Design the outer half of a drone boom's hinge; 300 a year, outdoors. Datum: tube axis at the joint face, x outward, z up.

- Carbon tube, 40 mm outside, starts at x = 10. It must not slip; its top has a 3.3 mm rivet hole at x = 42.
- Leads pass inside a rubber ring, 34 outside, 9 long, beside the joint face.
- The inner half has a ring face 46 across at x = 0 and a fork with a 12 mm slot, its floor at x = -8.5. The fork's nose has 8 mm radius round a 6 mm cross pin at x = 0, z = -28.
- The boom folds down and must stop at 83 degrees against the slot's floor.
- A latch drops a 5 mm cross pin to x = 22, z = 33. Its cheeks stand 10.4 apart and its web is at z = 43.5.

Thrust brings 132 N m, closing the joint: about 3 kN at pin and face. Droop at touchdown pulls the latch with 650 N.

Clamp, hinge, hook and stop must all sit true to one bore, so the sleeve is a single piece. At 300 a year it is milled from 6061-T6; a casting would still need most of these faces cut.

The ring is 46 mm outside and bored 40, with a 34 mm bore for the first 10 mm that stops the tube and seats the rubber ring. A 1.2 mm slit over the last 28 mm lets two M4 screws in side ears pinch the tube, and a blind rivet from above secures it.

Thrust closes the joint, so plain ring faces carry it. The knuckle is 11.7 mm wide in the 12 mm slot. Its sole leans 7 degrees, so it lies flat on the slot's floor at 83 degrees. Beside it the sleeve is cut back to x = 8.5, clear of the fork's 8 mm nose.

The hook is 10 mm wide. Its ramp lifts the latch's pin as the boom swings up, and a round groove of 2.6 mm radius then holds it.

CAD program (CadQuery, mm):

```python
"""Front boom sleeve."""

import math
import cadquery as cq

TUBE_D = 40
CLEAR = {3: 3.4, 4: 4.5}
FOLD_PIN_Z = -28
FOLD_PIN_D = 6
FOLD_ANGLE = 90
FRONT_FOLD_ANGLE = 83  # the knuckle's sole leans by the 7 degrees between the two angles, which stops this boom sooner
SLEEVE_L, SLEEVE_R, SLEEVE_SEAT, SLEEVE_BORE, SLEEVE_BLEND = 58, 23, 10, 34, 5.5
RIB_Y, RIB_Z, EAR_Y, EAR_L = 26, 9, 31, 14
PINCH_X, PINCH_Y, PINCH_SPOT, SLIT, SLIT_L = 51, 26.5, 8, 1.2, 28
KNUCKLE_R, KNUCKLE_HALF, FORK_HALF, KNUCKLE_PLAY, KNUCKLE_L = 8, 6, 14, 0.15, 14
RELIEF_L, RELIEF_Z, RELIEF_R = 8.5, -18.6, 2.1
LUG_HALF = 5
LUG_FOOT = 27
HOOK_TOP = 37
LATCH_Z = 33
CATCH_X = 22
LATCH_PIN_D = 5
LATCH_NOSE = 33
HOOK_START = 4
HOOK_END = LATCH_NOSE - 1
SLEEVE_RIVET_X, RIVET_HOLE, RIVET_SPOT, RIVET_SEAT = 42, 3.3, 8, 22.6


def polar(r, angle, centre=(0, 0)):
    return (centre[0] + r * math.cos(math.radians(angle)), centre[1] + r * math.sin(math.radians(angle)))


def sleeve_section(start, end, rib, top=None, keel=None):
    """A length of hinge sleeve: the ring and its side ribs, with the latch lug or the knuckle where they stand."""
    section = cq.Sketch().circle(SLEEVE_R).rect(2 * rib, 2 * RIB_Z)
    if top:
        section = section.push([(0, top / 2)]).rect(2 * LUG_HALF, top).reset()
    if keel:
        section = section.push([(0, -keel[1] / 2)]).rect(2 * keel[0], keel[1]).reset()
    # the corners that point inward all lie on the ring
    section = (
        section.clean()
        .vertices()
        .filter(lambda v: abs(v.Center().Length - SLEEVE_R) < 0.01)
        .fillet(SLEEVE_BLEND)
        .reset()
    )
    return cq.Workplane("YZ", origin=(start, 0, 0)).placeSketch(section).extrude(end - start)


def knuckle(half, heel, lean):
    """The knuckle that stands out of the joint face, toward -x. A heel that leans stops the fold that much sooner."""
    sole = lambda x: FOLD_PIN_Z - (heel + x * math.sin(math.radians(lean))) / math.cos(math.radians(lean))
    pin = (0, FOLD_PIN_Z)
    return (
        cq.Workplane("XZ")
        .moveTo(*polar(KNUCKLE_R, 121, pin))
        .lineTo(-2.2, FOLD_PIN_Z + KNUCKLE_R)
        .lineTo(0, FOLD_PIN_Z + KNUCKLE_R)
        .lineTo(0, -10)
        .lineTo(KNUCKLE_L, -10)
        .lineTo(KNUCKLE_L, sole(KNUCKLE_L - 3) + 3)
        .lineTo(KNUCKLE_L - 3, sole(KNUCKLE_L - 3))
        .lineTo(2, sole(2))
        .lineTo(0, FOLD_PIN_Z - KNUCKLE_R)
        .threePointArc(polar(KNUCKLE_R, 195.5, pin), polar(KNUCKLE_R, 121, pin))
        .close()
        .extrude(half, both=True)
    )


groove = LATCH_PIN_D / 2 + 0.1
hook = (
    cq.Workplane("XZ")
    .moveTo(HOOK_START, LUG_FOOT - 1)
    .lineTo(HOOK_END, LUG_FOOT - 1)
    .lineTo(HOOK_END, LATCH_Z - 2)
    .lineTo(CATCH_X + groove + 3, LATCH_Z + 1)
    .lineTo(CATCH_X + groove, LATCH_Z + 1)
    .lineTo(CATCH_X + groove, LATCH_Z + 0.1)
    .threePointArc((CATCH_X, LATCH_Z + 0.1 - groove), (CATCH_X - groove, LATCH_Z + 0.1))
    .lineTo(CATCH_X - groove - 0.4, HOOK_TOP)
    .lineTo(CATCH_X - 6, HOOK_TOP)
    .lineTo(HOOK_START, LUG_FOOT + 1)  # the ramp lifts the catch pin over the hook
    .close()
    .extrude(LUG_HALF, both=True)
)

half_w = KNUCKLE_HALF - KNUCKLE_PLAY
half = (
    sleeve_section(0, SLEEVE_L, RIB_Y)
    .union(sleeve_section(SLEEVE_L - EAR_L, SLEEVE_L, EAR_Y))
    .union(sleeve_section(HOOK_START, HOOK_END, RIB_Y, top=LUG_FOOT))
    .union(sleeve_section(0, KNUCKLE_L, RIB_Y, keel=(half_w, -FOLD_PIN_Z + 1)))
    .union(hook)
    .union(knuckle(half_w, RELIEF_L, FOLD_ANGLE - FRONT_FOLD_ANGLE))
)

# tube seat and bore, along x
r, bore = TUBE_D / 2, SLEEVE_BORE / 2
half = half.cut(
    cq.Workplane("XY")
    .polyline([(0, 0), (0, bore + 0.5), (0.5, bore), (SLEEVE_SEAT, bore), (SLEEVE_SEAT, r),
               (SLEEVE_L - 0.5, r), (SLEEVE_L, r + 0.5), (SLEEVE_L, 0)])
    .close()
    .revolve(360, (0, 0, 0), (1, 0, 0))
)
half = half.cut(cq.Workplane("XY", origin=(SLEEVE_L, 0, 0)).box(2 * SLIT_L, 3 * EAR_Y, SLIT))

# pinch screws
pinch = [(PINCH_X, PINCH_Y), (PINCH_X, -PINCH_Y)]
half = (
    half
    .cut(cq.Workplane("XY").pushPoints(pinch).circle(2).extrude(-2 * SLEEVE_R))  # M4
    .cut(cq.Workplane("XY").pushPoints(pinch).circle(CLEAR[4] / 2).extrude(RIB_Z))
    .cut(cq.Workplane("XY", origin=(0, 0, RIB_Z)).pushPoints(pinch).circle(PINCH_SPOT / 2).extrude(RIB_Z))
)

# rivet
half = (
    half
    .cut(cq.Workplane("XY", origin=(SLEEVE_RIVET_X, 0, 0)).circle(RIVET_HOLE / 2).extrude(2 * SLEEVE_R))
    .cut(cq.Workplane("XY", origin=(SLEEVE_RIVET_X, 0, RIVET_SEAT)).circle(RIVET_SPOT / 2).extrude(1))
)

# fold pin
half = half.cut(
    cq.Workplane("XZ", origin=(0, 0, FOLD_PIN_Z)).circle(FOLD_PIN_D / 2).extrude(1.5 * FORK_HALF, both=True)
)

# relief on both sides of the knuckle
relief = (
    cq.Sketch()
    .push([(half_w + 10, RELIEF_Z - 15), (-half_w - 10, RELIEF_Z - 15)])
    .rect(20, 30)
    .reset()
    .vertices()
    .fillet(RELIEF_R)
    .reset()
)
half = half.cut(cq.Workplane("YZ", origin=(RELIEF_L, 0, 0)).placeSketch(relief).extrude(-3 * RELIEF_L))

result = half
```
